- Job: carry one end of a light swinging flap that hangs in the castings outlet of a die casting machine.
- Datum: the flap's level pivot axis.
- Pivot: a screw shoulder of 9.94 mm diameter. Between the flap's bar and the screw's head there are 5 mm for this part, and the flap must stay free to swing.
- Wall: 6 mm steel plate, its outer face 3 mm behind the axis. The outlet's top edge is 18 mm above the axis; below that edge the wall is open.
- Load: half of a 6 N flap, plus knocks from castings of about 50 g.
- Environment: water mist and release agent. The wall is painted after this part is on it.
- Quantity: 200 a year.

The load is only a few newtons, so position and free movement matter more than strength. I cut the lug from 4 mm S235 by laser. In the 5 mm gap that leaves 1 mm of end play.

The lug is welded to the wall along 40 mm above the outlet. A step in its outline hooks under the outlet's top edge, which sets the height of the pivot without a jig.

The eye is drilled to 10.3 mm. That gives 0.36 mm of play on the shoulder, so a coat of paint in the hole doesn't bind the flap. Around the eye the lug is 20 mm wide, which leaves almost 5 mm of metal on each side, and its two lower corners are rounded to 4 mm.

CAD program (OpenSCAD, mm):

```openscad
// Flap lug.

$fn = 96;

BASE_Y = 260;
CHUTE_WINDOW_TOP = 600;
CHUTE_X = 1480;
FLAP_AT = [CHUTE_X, -263, 582];
FLAP_EYE = 10.3;
FLAP_LUG_T = 4;
LUG_R = 10;
CORNER_R = 4;

top = CHUTE_WINDOW_TOP - FLAP_AT[2];
wall = -BASE_Y - FLAP_AT[1];

module lug_profile() {
    difference() {
        union() {
            // the eye's end, with its two round corners
            hull() {
                for (y = [-1, 1])
                    translate([y * (LUG_R - CORNER_R), -LUG_R + CORNER_R])
                        circle(r = CORNER_R);
                translate([-LUG_R, 0])
                    square([2 * LUG_R, top]);
            }
            // the tongue up the wall
            polygon([[-LUG_R, 0], [wall, 0], [wall, top + 40], [-LUG_R, top + 15]]);
        }
        circle(d = FLAP_EYE);
    }
}

module flap_lug() {
    rotate([90, 0, 90])
        linear_extrude(height = FLAP_LUG_T, center = true)
            lug_profile();
}

flap_lug();
```
